Two wheel discs run side by side on one fixed axle and carry the upper run of a rubber track. Something has to hold their bearings apart.

The axle seat is 19.98 mm in diameter. Each bearing is a 3004, 20 x 42 x 16, and its inner ring slides onto the axle; the ring's face is 28.6 mm across. The bearing centres must be 98 mm apart, so that the discs clear the track's guide horns.

An M10 bolt of class 8.8 in the axle's end clamps the whole stack against a shoulder, with about 27 kN. Only the inner rings may be touched, since the outer rings turn. Mud and water surround it. Quantity: two per vehicle, 400 a year.

The stack is clamped, so this is a column between two inner rings, and its length sets the wheel spacing: 98 - 16 = 82 mm.

The bore is 20.5 mm and slips over the axle without a fit; the bearings do the locating. The outside is 26 mm, which stays within the 28.6 mm ring face and clear of the turning seals.

That leaves a wall of 2.75 mm. The end faces are the weakest place, because 0.5 mm chamfers inside and out reduce them to 128 mm². Under 27 kN they see 211 MPa, which cold-drawn free-cutting steel withstands.

It is turned from 11SMnPb30 bar, drilled and faced to length. The two faces must be parallel, or they would tilt the bearings. Zinc plating keeps rust from locking it to the axle.

The model, in FreeCAD:

```python
"""Carrier spacer."""

import FreeCAD as App
import Part
from FreeCAD import Vector

DISC_OFFSET = 49
WHEEL_BEARING = (20, 42, 16)
AXLE_D = 26
SHOULDER = DISC_OFFSET - WHEEL_BEARING[2] / 2


def turned(outside, inside, length, edge=0.5):
    """A tube of diameters outside and inside that stands on z = 0, with each end edge chamfered."""
    part = Part.makeCylinder(outside / 2, length).cut(Part.makeCylinder(inside / 2, length))
    return part.makeChamfer(edge, [e for e in part.Edges if isinstance(e.Curve, Part.Circle)])


result = turned(AXLE_D, WHEEL_BEARING[0] + 0.5, 2 * SHOULDER)
Part.show(result)
```
